The cups of a glass lifter sit on a 50 mm galvanised tube, which turns by hand through 90° and is then locked. This part is the tube's left bearing in the welded frame.

Datum: the part's middle on the tube's axis; "out" is away from the frame's middle.
- A 32 mm pipe, closed at its far end, is welded on top, 12 mm out, with its end 27 mm above the axis.
- A 24 mm boss is welded on the operator's side, 7 mm out, with its foot 28.5 mm from the axis. A 12 mm pin passes through it and right through the tube, and keeps its full width to 29 mm beyond the axis.
- A screw head on the tube, 13 mm across and 5 mm high, sits 49 mm out. It moves from the top to the glass side and must be stopped at both ends.
- Two braces from the frame's lower rail are welded on further in: an 8 mm gusset on top, from 4 to 63 mm in, and a strap 20 mm wide on the operator's side, 35 mm in.
- Load: 2.3 kN downward, and 267 N m of twist on the pin.
- 150 a year.

Everything here refers to one bore, so the part is turned, in weldable S235. The bore is 51 mm, which gives a galvanised tube 1 mm of play. The outside is 60.3 mm, a stock tube size.

The pin sees 267 / 0.0556 = 4.8 kN at each wall. On the far wall its full width ends 3.5 mm in, so it bears on 12 × 3.5 mm with 114 MPa; on the near one the boss helps. Its holes are 12.5 mm, through both walls.

A length of 130 mm gives pipe, boss, stop, gusset and strap their own places. Spot faces locate the pipe and the boss for welding. A 4 mm hole under the pipe lets hot air out, as the pipe is closed elsewhere.

The screw head runs in a slot 15 mm wide, cut through the wall from the top to the glass side. The slot's round ends meet the head exactly a quarter turn apart. The middle of the head's top, 30 mm from the axis, stays just inside the outer surface; its rim, at √(30² + 6.5²) = 30.7 mm, stands up to 0.6 mm proud.

The model, in OpenSCAD:

```openscad
// Left sleeve.

$fn = 96;
eps = 0.01;

LOCK_X = 630;
LOCK_HOLE = 12.5;
STOP_X = 672;
STOP_HEAD_D = 13;
STOP_SLOT_W = 15;
STOP_SLOT_RUN = 22;
STOP_SLOT_FLOOR = 17;
PIPE_D = 32;
LEG_X = 635;
SLEEVE_D = 60.3;
SLEEVE_BORE = 51;       // reamed in line after welding
SLEEVE_L = 130;
SLEEVE_X = 623;
SLEEVE_EDGE = 0.8;
LEG_SEAT = 27;
LEG_SEAT_D = PIPE_D + 0.4;
LEG_VENT = 4;
WING_SEAT = 28.5;
WING_BOSS_D = 24;
STOP_SLOT_END = (STOP_SLOT_W - STOP_HEAD_D) / 2;    // the centre of the slot's round end lies so far short of the screw's
side = -1;

x = side * (LEG_X - SLEEVE_X);
lock = side * (LOCK_X - SLEEVE_X);
stop = side * (STOP_X - SLEEVE_X);

module tube() {
    ri = SLEEVE_BORE / 2;
    ro = SLEEVE_D / 2;
    h = SLEEVE_L / 2;
    c = SLEEVE_EDGE;
    rotate([0, 90, 0])
        rotate_extrude()
            polygon([
                [ri + c, -h], [ro - c, -h], [ro, -h + c], [ro, h - c],
                [ro - c, h], [ri + c, h], [ri, h - c], [ri, -h + c]
            ]);
}

module leg_seat() {
    translate([x, 0, LEG_SEAT]) {
        cylinder(d = LEG_SEAT_D, h = 10);
        translate([0, 0, -10])
            cylinder(d = LEG_VENT, h = 10 + eps);
    }
}

module wing_seat() {
    translate([lock, -WING_SEAT, 0])
        rotate([90, 0, 0]) {
            cylinder(d = WING_BOSS_D + 0.4, h = 10);
            translate([0, 0, -2 * SLEEVE_D])
                cylinder(d = LOCK_HOLE, h = 2 * SLEEVE_D + eps);
        }
}

// runs along y, open towards +z
module stop_slot() {
    translate([stop, 0, STOP_SLOT_FLOOR])
        linear_extrude(SLEEVE_D / 2)
            hull()
                for (y = [STOP_SLOT_END, STOP_SLOT_RUN])
                    translate([0, y])
                        circle(d = STOP_SLOT_W);
}

difference() {
    tube();
    leg_seat();
    wing_seat();
    stop_slot();
    mirror([0, 1, -1])
        stop_slot();
}
```
